- Ties the foot of a robot's thin outer shell to its chassis, and takes one screw of a removable panel.
- Datum: middle of the base plate's top face; x to the right as one faces the panel, y inward, z up.
- On the plate stands a support with a flat face at y = −203, from x = 166 to 190 and up to z = 66. It has an M4 thread at x = 178, z = 54.
- The shell is 3 mm ABS, curved; its surface comes as a file. The panel's opening ends at x = 195, and the shell carries on outward.
- The panel's M4 screw enters square to the skin at x = 179, z = 25, where the outside lies at y = −261. It is undone at every service.
- A moving bumper lies below: its flange reaches z = 5, and the foam band round its outside z = 10.
- Tools reach in only through the panel's opening. Pull on the shell: 50 N.
- 400 a year.

One face has to match a curved shell and another a flat support, in a quantity that pays for no mould. So the bracket is printed solid in ABS, which also bonds to the shell with solvent.

An 8 mm pad follows the shell's inside with 0.2 mm for the bond, from x = 165 to 222. Its outer part is glued to the shell, and its inner part backs the panel. A 5.6 mm hole there takes a heat-set M4 insert, since a thread in plain ABS would wear with each service. The usual M4 insert wants that size: a 5 mm hole would be 0.6 mm too small, and the insert would push melted ABS out of it toward the panel.

A shelf 24 mm wide and 8 mm thick leads back to an upright of the same thickness. It starts at z = 15, 10 mm over the bumper's flange and 5 mm over its band. The upright's hole is 5 mm for an M4 screw, so the shell can settle before it is tightened, and it faces the opening.

A 50 N pull acts 29 mm below that screw: 1.45 N m, or about 7 MPa across the printed layers at the hole. The middle of the bond also lies 30 mm to the side of the screw, which twists the upright with 1.5 N m: about 4 MPa in shear, and with the bending a peak tension of about 9 MPa.

The model, in CadQuery:

```python
"""Right foot bracket. Here z starts at the floor, so the base plate's top lies at z = 106."""

import math
import cadquery as cq

FOOT_Z, SEAM_Z = 118, 432
WALL = 3
BOND = 0.2  # glue line
DRAFT = 3
SIDE_FLAT = 110  # the sides run straight so far from the parting
FULL = 0.6  # how full the corners are
BODY = [  # height, half width, half depth, half width of the face, crown of the face
    (FOOT_Z, 293, 290, 190, 31),
    (SEAM_Z, 271, 262, 176, 26.6),
]
PANEL_SCREW_X = 179
PANEL_SCREW_Z = 131
PLATE_Z = 100
PLATE_T = 6
PLATE_TOP = PLATE_Z + PLATE_T
FOOT_X = 178
FOOT_Y = -203
FOOT_SCREW_Z = 160
FOOT_W = 24
FOOT_H, FOOT_PAD, FOOT_PAD_Y, FOOT_T = 15, (165, 222, 148), (-261.5, -229), 8


def tan(degrees):
    return math.tan(math.radians(degrees))


def span(x, y, z):
    """A block between limits."""
    block = cq.Workplane("XY").box(x[1] - x[0], y[1] - y[0], z[1] - z[0], centered=False)
    return block.translate((x[0], y[0], z[0]))


def body_row(z):
    """The body's sizes at height z, between the foot and the seam."""
    t = (z - FOOT_Z) / (SEAM_Z - FOOT_Z)
    return [p + t * (q - p) for p, q in zip(BODY[0][1:], BODY[1][1:])]


def shrunk(row, side, front, edge):
    """A row moved inward: at the side, in the middle of the face, and at the face's edge."""
    a, b, face, crown = row
    turn = math.atan(2 * crown / face)
    return a - side, b - front, face - edge * math.sin(turn), crown + edge * math.cos(turn) - front


def half_section(z, row):
    """The front of a section, from left to right: corner, crowned face, corner."""
    a, b, face, crown = row
    lean, rise = tan(DRAFT), 2 * crown / face
    x = (a + lean * (crown - b - rise * face)) / (1 - lean * rise)
    start, corner, stop = (face, crown - b), (x, crown - b + rise * (x - face)), (a - lean * SIDE_FLAT, -SIDE_FLAT)
    pulled = [tuple(p + (c - p) * FULL for p, c in zip(point, corner)) for point in (start, stop)]
    right = [start, *pulled, stop]
    left = [(-p[0], p[1]) for p in right]
    return (
        cq.Workplane("XY", origin=(0, 0, z))
        .moveTo(*left[3])
        .bezier(left[2::-1], includeCurrent=True)
        .bezier([(0, -b - crown), right[0]], includeCurrent=True)
        .bezier(right[1:], includeCurrent=True)
        .close()
        .val()
    )


def skin(z0, z1, inset):
    """The front of the body between two heights, so far inside its surface."""
    sections = []
    for z in (z0, z1):
        row, above = body_row(z), body_row(z + 1)
        slopes = above[0] - row[0], above[1] - row[1], above[1] - above[3] - row[1] + row[3]
        sections.append(half_section(z, shrunk(row, *(inset * math.hypot(1, s) for s in slopes))))
    return cq.Workplane(obj=cq.Solid.makeLoft(sections, True))


def face_y(x, z):
    _, b, face, crown = body_row(z)
    return crown * (x / face) ** 2 - b


def on_face(x, z):
    """A plane on the front of the skin, with its normal outward."""
    across = cq.Vector(2, face_y(x + 1, z) - face_y(x - 1, z), 0)
    up = cq.Vector(0, face_y(x, z + 1) - face_y(x, z - 1), 2)
    return cq.Plane(origin=(x, face_y(x, z), z), xDir=across, normal=across.cross(up))


def lining(x, y, z, t):
    """A pad t thick that lies against the inside of the shell."""
    return (
        span(x, y, z)
        .intersect(skin(z[0] - 1, z[1] + 1, WALL + BOND))
        .cut(skin(z[0] - 1, z[1] + 1, WALL + BOND + t))
    )


def make_right_foot_bracket():  # steadies the shell's foot and takes the panel's screw; its own screw faces the panel's opening
    z, x = PLATE_TOP + FOOT_H, (FOOT_X - FOOT_W / 2, FOOT_X + FOOT_W / 2)
    screw_hole = cq.Workplane("XZ", origin=(FOOT_X, FOOT_Y, FOOT_SCREW_Z)).circle(5 / 2).extrude(FOOT_T + 1)
    panel_hole = cq.Workplane(on_face(PANEL_SCREW_X, PANEL_SCREW_Z)).circle(5.6 / 2).extrude(-14)  # M4 heat-set insert
    return (
        span(x, (-300, FOOT_Y), (z, z + FOOT_T))
        .intersect(skin(z - 2, z + 2 * FOOT_T, WALL + 2))
        .union(span(x, (FOOT_Y - FOOT_T, FOOT_Y), (z, FOOT_SCREW_Z + FOOT_W / 2)))
        .union(lining(FOOT_PAD[:2], FOOT_PAD_Y, (z, FOOT_PAD[2]), FOOT_T))
        .cut(screw_hole)
        .cut(panel_hole)
    )


result = make_right_foot_bracket()
```
